- Encloses two equal spur gears in oil and carries a steered wheel's drive under its steering column.
- Datum: the column's axis, with x toward the worm's axis at x = 90, and z up from the top of the worm housing that the case stands on.
- Gears on both axes: 94 mm across the tips, teeth from z = 11 to 23. The column's shaft ends at z = 7.9.
- A ring on the housing, 42 mm across and 5 mm high, centres the case on the worm's axis.
- Housing threads: four M6 on a 78.1 mm circle round the worm's axis, at 3°, 103°, 183° and 283° from x.
- The column's plate closes the case at z = 28.
- The tyre's top is 8 mm below the case.
- The wheel's pull, up to 1.4 kN, acts 188 mm below z = 0.
- Sea water outside. 10 a year.

This case is a link in the steering as well as an oil bath, so it is milled from solid 6061 plate. Ten a year don't justify a casting.

The outline is a slot round both axes, 64 mm in radius and 28 mm high. Its pocket has a radius of 49.5 mm, which clears the teeth by 2.5 mm. The 14.5 mm wall between them takes eight M6 threads for the lid.

The floor is 7 mm thick and stops 0.9 mm below the shaft's end. A 42 mm hole in it fits the housing's ring and centres the case on the worm's axis. The four housing screws go in from inside the pocket, heads sunk under the gear.

The wheel's pull tips the case with 1,400 × 0.188 = 263 N m. Over screw rows 50 mm apart that is about 2.6 kN on each of two screws, which M6 holds.

CAD program (FreeCAD, mm):

```python
"""Gear case."""

import math
import FreeCAD as App
import Part
from FreeCAD import Vector

MODULE = 3
WHEEL_TEETH = 24
WORM_PITCH_D = 36
WHEEL_PITCH_D = WHEEL_TEETH * MODULE
WORM_OFFSET = (WORM_PITCH_D + WHEEL_PITCH_D) / 2
BOX_SCREWS = [(x, y) for x in (-25, 25) for y in (-30, 30)]  # about the worm
RETAINER_PILOT = 42
FRONT_OFFSET = 72
SPUR_MODULE = 2
SPUR_TEETH = 45
SPUR_CENTRES = SPUR_MODULE * SPUR_TEETH
SPUR_ANGLE = math.degrees(math.atan2(FRONT_OFFSET, -WORM_OFFSET))
CASE_R = 64
CASE_POCKET = 49.5
CASE_SCREW_R = 56
CASE_H = 28
CASE_FLOOR = 7
DOWN = Vector(0, 0, -1)
PITCH = {6: 1, 8: 1.25, 10: 1.5, 12: 1.75, 14: 1.5, 18: 1.5, 22: 1.5}
CLEAR = {6: 6.6, 8: 9, 10: 11, 12: 13}
SINK_M6 = 13.5


def polar(r, angle):
    return r * math.cos(math.radians(angle)), r * math.sin(math.radians(angle))


def level(points, z):
    return [Vector(x, y, z) for x, y in points]


def tapped(points, size, thread, along=DOWN):
    return [drilled(p, along, size - PITCH[size], thread + 3 * PITCH[size], tap=size, thread=thread) for p in points]


def clear(points, size, thickness, along=DOWN, sink=0):
    return [drilled(p, along, CLEAR[size], thickness + 1, sink=sink) for p in points]


def drilled(at, along, d, depth, tap=0, thread=0, sink=0):
    """What the drills, taps and countersinks take out."""
    r = d / 2
    tools = [Part.makeCone(r, 0, 0.6 * r, at + along * depth, along)]
    if tap:
        tools.append(Part.makeCylinder(tap / 2, thread, at, along))
    if sink:
        tools.append(Part.makeCone(sink / 2, r, sink / 2 - r, at, along))
    return Part.makeCylinder(r, depth, at, along).multiFuse(tools).removeSplitter()


CASE_SCREWS = [polar(CASE_SCREW_R, a) for a in (90, 150, 210, 270)] + [(SPUR_CENTRES + x, y) for x, y in (polar(CASE_SCREW_R, a) for a in (-90, -30, 30, 90))]
CASE_FLOOR_SCREWS = [(SPUR_CENTRES + u, v) for u, v in (polar(math.hypot(x, y), math.degrees(math.atan2(y, x)) - SPUR_ANGLE) for x, y in BOX_SCREWS)]
CASE_HOLES = tapped(level(CASE_SCREWS, CASE_H), 6, 17) + clear(level(CASE_FLOOR_SCREWS, CASE_FLOOR), 6, CASE_FLOOR, sink=SINK_M6)


def case_outline(r, z=0):
    a, b = Vector(0, -r, z), Vector(SPUR_CENTRES, -r, z)
    c, d = Vector(SPUR_CENTRES, r, z), Vector(0, r, z)
    edges = [
        Part.LineSegment(a, b).toShape(),
        Part.Arc(b, Vector(SPUR_CENTRES + r, 0, z), c).toShape(),
        Part.LineSegment(c, d).toShape(),
        Part.Arc(d, Vector(-r, 0, z), a).toShape(),
    ]
    return Part.Face(Part.Wire(edges))


case = case_outline(CASE_R).extrude(Vector(0, 0, CASE_H))
case = case.cut(case_outline(CASE_POCKET, CASE_FLOOR).extrude(Vector(0, 0, CASE_H)))
case = case.cut(Part.makeCylinder(RETAINER_PILOT / 2, CASE_FLOOR, Vector(SPUR_CENTRES, 0, 0)))
for hole in CASE_HOLES:
    case = case.cut(hole)

result = case.removeSplitter()
Part.show(result)
```
